A cat toy needs 100,000 of these a year: one half of the furry skin of its tail. A mirror-image half meets it edge to edge in a flat plane and copies whatever outline is chosen. Between them runs a limp cord with a core 1.2 mm thick, from root to tip, with soft wadding round it wherever there is room.

The tail must be at least 180 mm long, thick and soft, tapering to a thin end, and must show a curl without any wire. Measured in the seam plane from the root, it has 58 mm of room to the left, 62 mm to the right, 95 mm up and 14 mm down. A cat may pull the fur with 67 N for 10 s. That load has to reach the cord, and no wadding may show at the root, even when the cord is jerked. Expect biting and licking.

A flat-cut tube would taper but hang straight, so the curl is set into the skin itself. Polyester plush, 1 mm thick on a stretch knit, is heat-set over a form and trimmed at the seam. Splitting the tail in the plane of its curl leaves each half an open arch that lifts straight off.

Along its curl the panel is 218 mm long, which fits the room only because it doubles back. It widens from 6 mm at the root to 23 mm, then thins to 3.4 mm. There the two skins leave 3.4 - 2 x 1 = 1.4 mm, enough for the 1.2 mm core.

At the root the plush turns in to the core's own diameter. That shuts the wadding in and puts fabric against the cord, where stitches can pass the 67 N into it. The knit backing does not fray at the trimmed edge, and the pile closes over the seam.

The part in build123d (millimetres):

```python
"""Tail front. The root is at the origin and the seam in the plane z = 0; in the toy, +y leans 13 degrees to the right of up."""

import functools
import math
import random
from build123d import *

CORE_D = 1.2                # the cord's twisted threads; the cord's own pile is pressed flat inside the tail
PLUSH_T = 1
FORM_SKIRT = 1.5            # a panel's form stands so far beyond its edge, where it is trimmed
TIP_D = 3.4
PILE = [(0, 0, 6, 0), (1, 3.5, 9, 4), (-1, 8, 12, 12), (-3.5, 14, 16, 18), (-8, 21, 19, 27), (-11.5, 28, 22, 42),
        (-16.5, 33.5, 23, 63), (-22, 35.5, 22.5, 79), (-28.5, 36, 23, 85), (-34.5, 36.5, 23, 75),
        (-39.5, 39.5, 22.5, 57), (-42.5, 44, 21, 36), (-43, 50, 18.5, 10), (-42, 55.5, 16.5, -15),
        (-38.5, 61, 15.5, -38), (-33.5, 65.5, 13.5, -54), (-28.5, 68.5, 11.5, -66), (-22, 71.5, 12, -81),
        (-13.5, 71.5, 11.5, -89), (-2.5, 69.5, 10.5, -102), (8.5, 64, 9.5, -112), (19.5, 57, 8, -117),
        (29, 50, 6.5, -120), (36.5, 42, 5, -140), (41.5, 35, 4, -153), (45.5, 26.5, TIP_D, -160), (49.5, 17, TIP_D, -156),
        (53.5, 9, TIP_D, -150), (56.5, 3, TIP_D, -152)]
TUFT_PITCH = 1.4
LEAST_TUFTS = 4             # from seam to seam
TUFT_DEPTH = 0.55           # unevenness where the tail is thickest; it falls with the width
TUFT_FADE = 0.6
TUFT_SLOPE = 0.4            # the pile lies closer inside a bend, where the rows crowd
SEAM_TUFTS = 3              # and over so many tufts beside the seam, where the panel is trimmed and sewn
TUFT_SEED = 1
TIP_RISES = (30, 55, 80)    # of the rows that round the tip


def tufted_edge(tips, ways=None):
    """A curve through the tips of a row of tufts."""
    return Edge.make_spline(tips, ways, parameters=[k / (len(tips) - 1) for k in range(len(tips))], scale=False)


def on_row(row, angle, less=0):
    """The point of a row that lies at this angle over the seam, so far under the pile's surface."""
    x, y, width, turn = row
    return Vector(x, y) + Vector(width / 2 - less, 0).rotate(Axis.Y, -angle).rotate(Axis.Z, turn)


@functools.cache
def tuft_rows():
    """Rows a tuft apart, on a smooth curve through PILE."""
    rows, padded = [], [PILE[0], *PILE, PILE[-1]]
    for before, start, end, after in zip(padded, padded[1:], padded[2:], padded[3:]):
        count = round(max((on_row(end, side) - on_row(start, side)).length for side in (0, 180)) / TUFT_PITCH)
        for t in (k / count for k in range(count)):
            rows.append(tuple(b + t * (c - a) / 2 + t**2 * (2 * a - 5 * b + 4 * c - d) / 2 + t**3 * (3 * (b - c) + d - a) / 2
                              for a, b, c, d in zip(before, start, end, after)))
    return [*rows, PILE[-1]]


def arch_angles(row):
    """Where a row's tufts stand, from seam to seam."""
    tufts = max(round(math.pi * row[2] / 2 / TUFT_PITCH), LEAST_TUFTS)
    return [180 * k / tufts for k in range(tufts + 1)]


def pile_arches(less=0):
    """The tips of the tufts, row by row, so far under the pile's surface."""
    rows, uneven, arches = tuft_rows(), random.Random(TUFT_SEED), []
    widest = max(row[2] for row in PILE)
    for row, before in zip(rows, [rows[0], *rows]):
        angles, tips = arch_angles(row), []
        for k, angle in enumerate(angles):
            room = (on_row(row, angle) - on_row(before, angle)).length
            depth = min(TUFT_DEPTH * (row[2] / widest) ** TUFT_FADE, TUFT_SLOPE * room)
            depth *= min(k, len(angles) - 1 - k, SEAM_TUFTS) / SEAM_TUFTS
            tips.append(on_row(row, angle, less + uneven.uniform(-depth, depth)))
        arches.append(tips)
    x, y, width, turn = PILE[-1]
    for rise in TIP_RISES:
        middle = Vector(x, y) + Vector(0, (width / 2 - less) * math.sin(math.radians(rise))).rotate(Axis.Z, turn)
        row = (middle.X, middle.Y, (width - 2 * less) * math.cos(math.radians(rise)), turn)
        arches.append([on_row(row, angle) for angle in arch_angles(row)])
    return arches


def arch_face(tips, skirt=0):
    """The face under a row of tufts, down to the seam or to a skirt below it."""
    up = Vector(0, 0, math.pi / 2 * (tips[-1] - tips[0]).length)
    foot = [tips[-1], *(tip - Vector(0, 0, skirt) for tip in (tips[-1], tips[0]) if skirt), tips[0]]
    return Face(Wire([tufted_edge(tips, [up, -up]), *(Edge.make_line(a, b) for a, b in zip(foot, foot[1:]))]))


def pile_form():
    """The room under a panel, which runs on past the seam."""
    neck = (0, -FORM_SKIRT, CORE_D, 0)
    neck_face = arch_face([on_row(neck, angle) for angle in arch_angles(neck)], FORM_SKIRT)
    with BuildPart() as form:
        loft([arch_face(tips, FORM_SKIRT) for tips in pile_arches(PLUSH_T)[1:]], ruled=True)
        # At the root it narrows to a neck, so that the panel turns in onto the cord and shuts the filling in
        extrude(neck_face, amount=FORM_SKIRT + PLUSH_T, dir=(0, 1, 0))
    return form.part


@functools.cache
def make_tail_front():
    """Half of the tail's skin, pile outward. Its knit backing doesn't fray, and the pile closes over the seam."""
    room = pile_form()
    with BuildPart() as panel:
        loft([arch_face(tips) for tips in pile_arches()], ruled=True)
        add(room, mode=Mode.SUBTRACT)
    return panel.part


result = make_tail_front()
```
